Users bolt grippers and fixtures to this turning table, which sits on an air-driven pinion. Datum: tool face z = 0, on the axis.

Above:
- Eight M6 screws on a 48 mm circle, one at 0°; a 32 mm spigot, up to 5 mm long; a 4 mm pin at radius 24, 112.5°.
- Brackets at 180° and 270°, on flats 28.5 mm from the axis and 20 wide, each with two M5 screws 13 apart at z -7.5.

Below:
- Pinion head 27.97 mm, top face at z -14, with six M5 threads at radius 10, one at 0°, a 3 mm dowel at radius 11, 90°, and a 12 mm bore for users' tubes.
- Bearing inner ring: bore 35, outside 38.8, from z -14.5 to -21.5, where a pinion flange supports it. It must be clamped.
- A fixed ring, 43 to 67 mm across, reaches up to z -12.5.

Loads, each alone: 363 N down, 200 N up or sideways, 5.5 N m of tilt; 6 N m of twist in a knock. 2,000 a year.

Tool spigot, bearing seat and pinion pilot must run true to one another, so the table is turned from a 6061-T6 slug in two chuckings. Holes and notches are milled, and the piece is clear anodised.

The disc is 65 mm across and 12 thick, which leaves 0.5 mm over the fixed ring. Below it a hub fits the bearing at 35.01 mm and the pinion's head at 28 mm, with 3.5 mm of wall between. The hub's shoulder lies at 14.53 mm. When the table seats on the pinion at 14 mm, the shoulder presses the inner ring by 0.03 mm against the flange. The step is turned to suit each bearing lot.

The six M5 heads sit in a well 10 mm deep, so their tops end level with the floor of the 5 mm spigot recess. A 4 mm web carries them. They overhang the 12 mm bore by 0.25 mm, which leaves 11.5 mm for tubes. The slot for the 4 mm pin is 6 mm long, so the pin sets the angle while the spigot does the centring.

The part in CadQuery (millimetres):

```python
"""Table. The tool face is z = 0."""

import math
import cadquery as cq

M5 = (5, 0.8, 4.2, 5.6)
M6 = (6, 1, 5, 6.8)
DRILL_POINT, FLAT = 140, 180
EDGE, LEAD_IN = 0.3, 0.5  # broken edges; chamfers of seats and spigots
SIDES = (-1, 1)  # the two threads of a notch, either side of its middle
PIN_D = 4
PIN_SLOT_LENGTH = 6
PIN_LEAD = 0.7
UPPER_BEARING = (35, 47, 7, 38.8)  # 6807-ZZ
UPPER_BEARING_Z = 37.5
NIP = 0.03  # the table seats metal to metal on the pinion, and nips the bearing's inner ring by this; its step is turned to each bearing lot's measured width
HUB_SHOULDER_D = 38.5
M5_CLEARANCE = 5.5
TABLE_TOP, TABLE_D, TABLE_THICKNESS, THROUGH_D = 59, 65, 12, 12
RECESS_D, RECESS_DEPTH, WELL_D, WELL_DEPTH = 32, 5, 30, 10
TOOL_HOLES, TOOL_CIRCLE_D, TOOL_THREAD_DEPTH = 8, 48, 10
TABLE_SLOT_ANGLE, TABLE_SLOT_DEPTH = 112.5, 5
NOTCH_ANGLES, NOTCH_WIDTH, NOTCH_FLOOR, NOTCH_R, NOTCH_CHAMFER = (180, 270), 20, 28.5, 0.8, 0.4
SIDE_HOLE_PITCH, SIDE_HOLE_DROP, SIDE_COUNTERSINK = 13, 7.5, 118
SIDE_THREAD_DEPTH, SIDE_DRILL_DEPTH = 6, 7.5
TABLE_SCREWS = 6
TABLE_SCREW_R = 10
HUB_D, PILOT_D, PILOT_DEPTH = UPPER_BEARING[0] + 0.01, 28, 14  # k6 and H7
SHOULDER_DEPTH = TABLE_TOP - UPPER_BEARING_Z - UPPER_BEARING[2] + NIP
HUB_DEPTH = TABLE_TOP - UPPER_BEARING_Z - 0.5
DOWEL_D = 3
DOWEL_R = 11
DOWEL_ANGLE = 90
DOWEL_SLIP_D = DOWEL_D + 0.02


def point_length(d, angle=DRILL_POINT):
    return d / 2 * math.tan(math.radians(90 - angle / 2))


def turned(*outline):
    """A solid of revolution about Z from its outline as (diameter, z)."""
    return cq.Workplane("XZ").polyline([(d / 2, z) for d, z in outline]).close().revolve(360, (0, 0, 0), (0, 1, 0))


def tapped_hole(places, thread, depth, drilled, point=DRILL_POINT, countersink=90):
    """The tools for a tapped hole at each of the places, sunk from their workplane."""
    d, _, core, mouth = thread
    steps = ((0, 0), (mouth, 0), (d, point_length(mouth - d, countersink)), (d, depth), (core, depth), (core, drilled), (0, drilled + point_length(core, point)))
    tool = turned(*[(d, -z) for d, z in steps]).val()
    return places.eachpoint(lambda loc: tool.moved(loc), useLocalCoordinates=True)


def notch_sketch(width, r):
    return cq.Sketch().rect(width, width).vertices().fillet(r)


face = cq.Workplane("XY")

table = turned((RECESS_D + 2 * LEAD_IN, 0), (TABLE_D - 2 * LEAD_IN, 0), (TABLE_D, -LEAD_IN), (TABLE_D, EDGE - TABLE_THICKNESS), (TABLE_D - 2 * EDGE, -TABLE_THICKNESS),
               (HUB_SHOULDER_D, -TABLE_THICKNESS), (HUB_SHOULDER_D, -SHOULDER_DEPTH), (HUB_D, -SHOULDER_DEPTH), (HUB_D, LEAD_IN - HUB_DEPTH), (HUB_D - 2 * LEAD_IN, -HUB_DEPTH),
               (PILOT_D + 2 * LEAD_IN, -HUB_DEPTH), (PILOT_D, LEAD_IN - HUB_DEPTH), (PILOT_D, -PILOT_DEPTH), (THROUGH_D, -PILOT_DEPTH),
               (THROUGH_D, -WELL_DEPTH - EDGE), (THROUGH_D + 2 * EDGE, -WELL_DEPTH), (WELL_D, -WELL_DEPTH), (WELL_D, -RECESS_DEPTH - EDGE), (WELL_D + 2 * EDGE, -RECESS_DEPTH),
               (RECESS_D, -RECESS_DEPTH), (RECESS_D, -LEAD_IN))

# Tool face
table = table.cut(tapped_hole(face.polarArray(TOOL_CIRCLE_D / 2, 0, 360, TOOL_HOLES), M6, TOOL_THREAD_DEPTH, TABLE_THICKNESS, FLAT))
table = (
    table.copyWorkplane(face)
    .polarArray(TOOL_CIRCLE_D / 2, TABLE_SLOT_ANGLE, 360, 1)
    .slot2D(PIN_SLOT_LENGTH, PIN_D)
    .cutBlind(-TABLE_SLOT_DEPTH)
    .polarArray(TOOL_CIRCLE_D / 2, TABLE_SLOT_ANGLE, 360, 1)
    .slot2D(PIN_SLOT_LENGTH + 2 * PIN_LEAD, PIN_D + 2 * PIN_LEAD)
    .cutBlind(-PIN_LEAD, taper=45)
)

# Screws and dowel to the pinion
table = (
    table.copyWorkplane(cq.Workplane("XY", origin=(0, 0, -WELL_DEPTH)))
    .polarArray(TABLE_SCREW_R, 0, 360, TABLE_SCREWS)
    .circle(M5_CLEARANCE / 2)
    .cutBlind(WELL_DEPTH - PILOT_DEPTH)
    .polarArray(DOWEL_R, DOWEL_ANGLE, 360, 1)
    .circle(DOWEL_SLIP_D / 2)
    .cutBlind(WELL_DEPTH - PILOT_DEPTH)
)

# Two notches in the rim, each with two threads for a dog or bracket
for angle in NOTCH_ANGLES:
    table = (
        table.copyWorkplane(face)
        .polarArray(NOTCH_FLOOR + NOTCH_WIDTH / 2, angle, 360, 1)
        .placeSketch(notch_sketch(NOTCH_WIDTH, NOTCH_R))
        .cutBlind(-TABLE_THICKNESS)
        .polarArray(NOTCH_FLOOR + NOTCH_WIDTH / 2, angle, 360, 1)
        .placeSketch(notch_sketch(NOTCH_WIDTH + 2 * NOTCH_CHAMFER, NOTCH_R + NOTCH_CHAMFER))
        .cutBlind(-NOTCH_CHAMFER, taper=45)
    )
    side_holes = cq.Workplane("YZ", origin=(NOTCH_FLOOR, 0, -SIDE_HOLE_DROP)).pushPoints([(side * SIDE_HOLE_PITCH / 2, 0) for side in SIDES])
    threads = tapped_hole(side_holes, M5, SIDE_THREAD_DEPTH, SIDE_DRILL_DEPTH, countersink=SIDE_COUNTERSINK)
    table = table.cut(threads.rotate((0, 0, 0), (0, 0, 1), angle))

result = table
```
